On the right side of a robot's head sits a round ear, purely for looks, needed 100 times a year. The head is a thin shell with a 2.5 mm wall, in a front and a rear half; where they meet, notches in both rims leave a hole 21 mm high and 20.2 mm long. The head is widest at this seam: 16 mm behind it, the side lies 1 mm further in. The formed wall may run 0.15 mm thicker. With the hole's centre as datum, the ear must cover it from outside and stay put without screws or glue on the shell, going in before the rear half closes. It also carries a separate coloured cap, 54 mm in diameter, on the same centre. People will touch it and pull at it.

Closing the head can do the fastening: a spigot lies in the hole, with a flange behind the wall. That makes one piece with an undercut on both sides, which sintered PA12 gives without a tool.

The spigot is 20 × 19.6 mm, a little smaller than its hole, and being square it can't turn. It is 4.2 mm long. The 2.5 mm wall and the 1 mm by which the head's side falls away at the flange's rim take 3.5 mm, and uneven forming 0.15 mm more; the 0.55 mm left covers the paint on two faces and a sintering error of some 0.2 mm. A spigot of 3.7 mm would leave only 0.05 mm, and the rear half could jam on the flange. The price is some 0.7 mm of play in and out where the wall isn't thicker than 2.5 mm; the ear still can't come out. The inner flange is 32 mm across and 2 mm thick; it reaches past the corners of the hole, which lie 14.6 mm from the centre.

Outside, a disc of 75 mm diameter and 7 mm thickness covers the hole, its edge rounded by 5 mm for fingers. A seat 1 mm deep and 54.2 mm wide centres the cap while its glue sets. A 14 mm bore runs right through spigot and disc, and the cap hides it. The ear is painted white.

The model, in CadQuery:

```python
"""Right ear. The origin lies on the axis of the head's hole, at the back of the disc; z points out of the head, x down."""

import cadquery as cq

SHELL = 2.5
PRINTED = 2
GLUE = 0.1
EAR_D = 75
EAR_T = 7
EAR_CAP_D = 54
EAR_SPIGOT = 20

neck = SHELL + 1.7  # the wall, 1 for the curve of the head's side, and 0.7 for uneven forming, paint and sintering error
ear = (
    cq.Workplane("XY")
    .circle(EAR_D / 2)
    .extrude(EAR_T)
    .faces(">Z")
    .edges()
    .fillet(EAR_T - 2)
    .faces(">Z")
    .workplane()
    .hole(EAR_CAP_D + 2 * GLUE, 1)  # seat of the cap
    .faces("<Z")
    .workplane()
    .rect(EAR_SPIGOT, EAR_SPIGOT - 0.4)
    .extrude(neck)  # caught between the head's shells
    .faces("<Z")
    .workplane()
    .circle(EAR_SPIGOT - 4)
    .extrude(PRINTED)
    .faces("<Z")
    .workplane()
    .hole(EAR_SPIGOT - 6)
)

result = ear
```
